The user squeezes this part against a valve handle to free it, and lets go to lock it. Heights are from the body's flat, radii from the stem's axis.

It rocks on a spring pin up to 3.35 mm across, at height 32, radius 19, between guides 5.2 mm apart at height 9 and 4.7 at the pin. It locks into a fixed plate, from height 1.5 to 6.5, with notches 2.2 wide at their floor (radius 19) and 3.1 at the rim (radius 21.5). It must seat there without play and clear the rim when squeezed.

A 12 mm spring, 9.2 inside, pushes with 28 N towards the body at height 23, radius 45. A rib in the handle, at height 27.9 and radius 67, ends the squeeze at 8 degrees.

The lock carries 790 N sideways. Four gloved fingers pull between radius 74 and 148, with 20 mm left to the pipe, whose surface lies 24.6 below the flat. 10,000 a year, washed down daily.

Pawl, lever and finger grip make one investment casting in stainless 304, symmetrical about its middle plane. Only the eye is drilled; then it is tumbled and passivated.

The pawl's nose is 2.3 mm wide with 10 degree flanks. It stops 0.3 mm above the notch floor, so the spring seats it on both flanks. The pin lies at least 25 mm above it, so 8 degrees of squeeze lift it at least 1.3 mm clear of the rim. At 790 N I estimate about 180 MPa of bending at the pawl's root. The load also acts 2.7 mm off the root's middle, and this twist adds about 110 MPa of shear: some 260 MPa together, against a yield near 205. So the pawl as drawn would yield in 304; before it is made, the casting must change to 17-4 PH, hardened to a yield above 600 MPa. That needs a test.

The web is 5 mm thick and thins towards the pin to follow the guides. The eye is 3.4 mm, free even on the largest pin.

The grip is a T: a crowned face 11 mm wide with finger hollows, and a 5 mm rib behind. A hook at its end keeps the hand on and leaves 22.6 mm to the pipe. The spring sits on a round seat with a short tapered peg.

CAD program (FreeCAD, mm):

```python
"""Trigger. X is the height from the body's flat, Z the radius from the stem's axis."""

import FreeCAD as App
import Part
from FreeCAD import Vector
from math import cos, radians, sin, tan

NOTCH_ROOT = 19
HANDLE_BACK = 40
FORM_L = 170
RIB_DRAFT = 0.6
PIVOT_X = 32
PIVOT_Z = 19
PAWL_X, PAWL_TOP, PAWL_NOSE, PAWL_FLANK = 2.3, 26, 2.3, 10
PAWL_CLEAR = 0.3  # over the notch's floor: the spring seats the pawl on both flanks, without play
WEB_T, WEB_X, EYE_R, EYE_D = 5, 7, 4, 3.4
THROAT = [(8.5, PAWL_TOP), (11.7, 29.5), (13.5, 37), (14.6, 51)]
GRIP_W, GRIP_EDGE, GRIP_COVE, GRIP_BLEND = 11, 1.5, 1.8, 16
GRIP = [(52, 14.5, 18, 23), (66, 11.5, 15.5, 21.3), (93, 5.5, 10.8, 15.6), (121, 2, 7, 11.7), (148, 0.5, 5.2, 10.7)]  # z, x of crest, shoulder and back
FINGERS = [(8.5, 74), (7.2, 86), (7.3, 94), (4.3, 104), (4.8, 113), (2.5, 121.5), (3.5, 131), (1.4, 140), (1.4, 149)]
HOOK_X, HOOK_T = -2, 3
SPRING_OD = 12
SPRING_X = 23
SPRING_Z = 45
PEG_D = 8
PEG_L = 3


def corner_arc(before, corner, after, radius):
    """The arc that rounds the corner between two straight lines."""
    a = (before - corner).normalize()
    b = (after - corner).normalize()
    half_angle = a.getAngle(b) / 2
    reach = radius / tan(half_angle)
    middle = corner + (a + b).normalize() * (radius / sin(half_angle) - radius)
    return Part.Arc(corner + a * reach, middle, corner + b * reach)


def line(start, end):
    return Part.LineSegment(start, end).toShape()


def polyline(points):
    """Edges through points (x, z) of the XZ plane."""
    return Part.makePolygon([Vector(x, 0, z) for x, z in points]).Edges


def plate(edges, half):
    """A closed profile in the XZ plane, thickened by half to each side."""
    face = Part.Face(Part.Wire(edges))
    return face.translated(Vector(0, -half, 0)).extrude(Vector(0, 2 * half, 0))


def pawl_section():
    """The pawl seen along the stem."""
    nose, flank = NOTCH_ROOT + PAWL_CLEAR, tan(radians(PAWL_FLANK))
    low, top = PAWL_NOSE / 2, PAWL_NOSE / 2 + (PAWL_TOP - nose) * flank
    points = [Vector(PAWL_X, y, z) for y, z in [(-low, nose), (low, nose), (top, PAWL_TOP), (-top, PAWL_TOP)]]
    arcs = [corner_arc(points[i - 1], points[i], points[(i + 1) % 4], 0.5) for i in range(4)]
    edges = []
    for arc, following in zip(arcs, arcs[1:] + arcs[:1]):
        edges += [arc.toShape(), line(arc.EndPoint, following.StartPoint)]
    return Part.Face(Part.Wire(edges))


def web_half(x):
    """The trigger's web thins toward its eye, to follow the draft of the guides."""
    return WEB_T / 2 - (x - WEB_X) * tan(radians(RIB_DRAFT))


def grip_section(z, crest, shoulder, back, half=GRIP_W / 2):
    """A crowned plate for the fingers, with a rib behind it."""
    edge, rib = shoulder - GRIP_EDGE, half * WEB_T / GRIP_W
    points = [
        Vector(edge, -half, z),
        Vector(shoulder, -half, z),
        Vector(shoulder + GRIP_COVE, -rib, z),
        Vector(back, -rib, z),
        Vector(back, rib, z),
        Vector(shoulder + GRIP_COVE, rib, z),
        Vector(shoulder, half, z),
        Vector(edge, half, z),
    ]
    edges = [Part.Arc(points[7], Vector(crest, 0, z), points[0]).toShape(), line(points[0], points[1])]
    last = points[1]
    for i in range(2, 6):
        arc = corner_arc(points[i - 1], points[i], points[i + 1], 0.6 * rib)
        edges += [line(last, arc.StartPoint), arc.toShape()]
        last = arc.EndPoint
    edges += [line(last, points[6]), line(points[6], points[7])]
    return Part.Wire(edges)


def trigger_hook():
    """The lip at the grip's end, which keeps the hand from slipping off."""
    top = GRIP[-1][0] - 0.4
    profile = polyline(
        [
            (HOOK_X, top),
            (HOOK_X, top - HOOK_T),
            (GRIP[-1][2], top - 2.5 * HOOK_T),
            (GRIP[-1][2], top),
            (HOOK_X, top),
        ]
    )
    hook = plate(profile, GRIP_W / 2 - 0.5)
    return hook.makeFillet(1.2, hook.Edges)


def trigger_web():
    """From the grip down to the eye."""

    def on_eye(angle):
        return (PIVOT_X + EYE_R * cos(radians(angle)), PIVOT_Z + EYE_R * sin(radians(angle)))

    throat = Part.BSplineCurve()
    throat.interpolate(
        Points=[Vector(x, 0, z) for x, z in THROAT],
        InitialTangent=Vector(1, 0, 0),
        FinalTangent=Vector(0.1, 0, 1),
    )
    eye = Part.Arc(*[Vector(x, 0, z) for x, z in (on_eye(35), on_eye(-27.5), on_eye(-90))])
    back = polyline(
        [
            THROAT[-1],
            (SPRING_X - 1, SPRING_Z),
            (SPRING_X - 1, SPRING_Z - SPRING_OD / 2 - 1),
            on_eye(35),
        ]
    )
    front = polyline(
        [
            on_eye(-90),
            (WEB_X + 1, PIVOT_Z - EYE_R),
            (WEB_X, PIVOT_Z - 1),
            (WEB_X, PAWL_TOP),
            THROAT[0],
        ]
    )
    web = plate([throat.toShape()] + back + [eye.toShape()] + front, WEB_T)
    draft = Part.Face(
        Part.makePolygon(
            [
                Vector(0, -web_half(0), 0),
                Vector(HANDLE_BACK, -web_half(HANDLE_BACK), 0),
                Vector(HANDLE_BACK, web_half(HANDLE_BACK), 0),
                Vector(0, web_half(0), 0),
                Vector(0, -web_half(0), 0),
            ]
        )
    ).extrude(Vector(0, 0, FORM_L))
    return web.common(draft)


def spring_seat():
    """Seat and peg for the spring."""
    axis = Vector(1, 0, 0)
    peg = Part.makeCone(PEG_D / 2, PEG_D / 2 - 1, PEG_L, Vector(SPRING_X, 0, SPRING_Z), axis)
    seat = Part.makeCylinder(SPRING_OD / 2, PEG_L, Vector(SPRING_X - PEG_L, 0, SPRING_Z), axis).fuse(peg)
    foot = [e for e in seat.Edges if isinstance(e.Curve, Part.Circle) and abs(e.Curve.Radius - PEG_D / 2) < 1e-5]
    return seat.makeFillet(0.6, foot)


def trigger_casting():
    # Grip, tapering into the web, with hollows for the fingers
    grip = Part.makeLoft([grip_section(*row) for row in GRIP], True, False, False, 8)
    end = max(grip.Faces, key=lambda f: f.CenterOfMass.z)
    grip = grip.makeFillet(0.6, end.Edges)
    blend = Part.makeLoft(
        [
            grip_section(*GRIP[0]),
            grip_section(GRIP[0][0] - GRIP_BLEND, THROAT[2][0] + 0.5, THROAT[2][0] + 2.5, SPRING_X - 2, WEB_T / 2 - 0.3),
        ],
        True,
        False,
        False,
        8,
    )
    hollows = Part.BSplineCurve()
    hollows.interpolate(Points=[Vector(x, 0, z) for x, z in FINGERS])
    outside = polyline([FINGERS[-1], (HOOK_X, FINGERS[-1][1]), (HOOK_X, FINGERS[0][1]), FINGERS[0]])
    waves = plate([hollows.toShape()] + outside, GRIP_W)
    pawl = pawl_section().extrude(Vector(WEB_X - PAWL_X, 0, 0))
    web = trigger_web().fuse(pawl).removeSplitter()
    return grip.fuse(blend).cut(waves).fuse(trigger_hook()).fuse(web).fuse(spring_seat())


pivot = Part.makeCylinder(EYE_D / 2, GRIP_W, Vector(PIVOT_X, -GRIP_W / 2, PIVOT_Z), Vector(0, 1, 0))

result = trigger_casting().cut(pivot)
Part.show(result)
```
